A hood is needed for the valve box on a sprue picker's column. It keeps dust and hands off the valves and comes off for service.

Datum: y out from the column's mounting face, z up from the bottom of the box.
- The box's back part is 108 mm wide and 293 mm high. Its lower shelf ends at y 68, its upper one at y 83.
- M4 nuts sit in both of its sides at y 21, z 75 and z 245.
- Tubes loop out in front of the valves as far as y 115, between z 40 and z 200. Above and below they run back toward the shelves.
- The hood must come off to the front without disturbing tubes or conduit.
- It carries no load but knocks. Oily, dusty air.
- The valves' silencers blow into the box, and their air must get out.
- 300 a year.

Nothing hangs on the hood, so 1.2 mm sheet is enough; its folds make it stiff. It is laser cut, folded and powder coated.

The front's inside lies at y 116.8, which leaves 1.8 mm before the tubes. That depth is needed only in the middle. The front is therefore flat from z 31 to z 265, and its ends fold back by 57° below and 50° above toward the shelves. This takes bulk off a box that people walk past.

Dust falls from above. If the upper end stopped 2 mm short of its shelf, as the lower one does, it would let dust in. It is therefore 4 mm longer and laps over the shelf by 1.1 mm. The folds leave slits of 2.4 to 3.3 mm between the ends and the side walls; the two upper ones are closed with a bead of sealant after coating. The lower gaps stay open for the silencers' air.

The side walls are 109 mm apart inside. At 108 mm, just the width of the back part, they would not slip over it: about 0.08 mm of powder coat on each of the four faces would make the fit 0.3 mm too tight. Now 0.7 mm is left after coating, and the screws draw the walls in. They stop 1 mm short of the column, so the hood seats on its screws and not on the casting.

The four screw holes are 5 mm for M4, which takes up the error of the folds. With the screws out, the hood pulls straight off.

The model, in FreeCAD:

```python
"""Valve cover. The hood of the valve box; its outer face lies on y = 0 (the brief's y 118), the box's middle on z = 0 (the brief's z 146.5).

BAR_Y and the BOX_ places count from the machine's own datum, where the brief's zero lies at y 67, z 335.
"""

import math
import FreeCAD as App
import Part
from FreeCAD import Vector

X = Vector(1, 0, 0)
SIDES = (-1, 1)
BAR_Y = 67
COVER_T = 1.2
BOX_HALF = 54
BOX_Y = 185
BOX_Z = (335, 628)
BOX_SHELF = (135, 150)
BOX_KNEE = (366, 600)
BOX_SCREW_Y = 88
BOX_SCREW_Z = (410, 580)
HOOD_PLAY = 0.5  # of each side wall beside the back part, for the powder coat
HOOD_LAP = 4  # lengthens the upper end, which so laps over its shelf; the slits beside it are sealed after coating


def outline(*corners):
    """A face through corners (u, v), or (u, v, radius) where a square one is rounded."""
    points = [Vector(c[0], c[1], 0) for c in corners]
    stops = []
    for i, corner in enumerate(corners):
        p = points[i]
        radius = corner[2] if len(corner) > 2 else 0
        back = (points[i - 1] - p).normalize()
        ahead = (points[(i + 1) % len(points)] - p).normalize()
        middle = p + (back + ahead) * (radius * (1 - math.sqrt(0.5)))
        stops.append((radius, p + back * radius, middle, p + ahead * radius))
    edges = []
    for i, (radius, first, middle, last) in enumerate(stops):
        if radius:
            edges.append(Part.Arc(first, middle, last).toShape())
        edges.append(Part.LineSegment(last, stops[(i + 1) % len(stops)][1]).toShape())
    return Part.Face(Part.Wire(edges))


def flange(t, start, end, corners, angle=90):
    """Bends a flange up from the edge of a sheet that lies on y = 0, left of start to end (x, z); the inside radius is t.
    The flange's corners are measured along that edge from start, and out from the end of the bend."""
    a, b, up = Vector(start[0], 0, start[1]), Vector(end[0], 0, end[1]), Vector(0, -1, 0)
    along = (b - a).normalize()
    out = along.cross(up)
    hinge = a + up * (2 * t)
    section = Part.Face(Part.makePolygon([a, b, b + up * t, a + up * t, a]))
    bend = section.revolve(hinge, along * -1, angle)
    flat = outline(*corners).extrude(Vector(0, 0, t))
    flat.Placement = App.Placement(a + up * t, App.Rotation(along, out, up * -1))
    flat.rotate(hinge, along * -1, angle)
    return [bend, flat]


def leaf(long, high, radius=2):
    """The corners of a plain flange."""
    return [(0, 0), (long, 0), (long, high, radius), (0, high, radius)]


BOX_MIDDLE = sum(BOX_Z) / 2

t, wide = COVER_T, BOX_HALF + HOOD_PLAY - COVER_T
low, high = (z - BOX_MIDDLE for z in BOX_KNEE)
long, deep = high - low - 2 * t, BOX_Y - BAR_Y - 2 * t - 1
slopes = [(abs(z - knee), BOX_Y - shelf - 2) for z, knee, shelf in zip(BOX_Z, BOX_KNEE, BOX_SHELF)]

cover = Part.makeBox(2 * wide, t, long, Vector(-wide, -t, low + t))
parts = [Part.makeBox(2 * (wide - t), t, high - low, Vector(t - wide, -t, low))]
for s, ends, (first, last) in ((1, (low + t, high - t), slopes), (-1, (high - t, low + t), slopes[::-1])):
    before, after = -first[0] - t, long + last[0] + t
    parts += flange(t, (s * wide, ends[0]), (s * wide, ends[1]), [(0, 0), (long, 0), (after, last[1] - 2), (after, deep, 2), (before, deep, 2), (before, first[1] - 2)])
for s, z, (run, rise), lap in zip(SIDES, (low, high), slopes, (0, HOOD_LAP)):
    parts += flange(t, (s * (wide - t), z), (-s * (wide - t), z), leaf(2 * (wide - t), round(math.hypot(run, rise)) - 2 + lap, 1), round(math.degrees(math.atan2(rise, run))))
cover = cover.multiFuse(parts).removeSplitter()

for z in BOX_SCREW_Z:
    spot = Vector(-wide - 2 * t, BOX_SCREW_Y - BOX_Y, z - BOX_MIDDLE)
    cover = cover.cut(Part.makeCylinder(5 / 2, 2 * (wide + 2 * t), spot, X))

result = cover
Part.show(result)
```
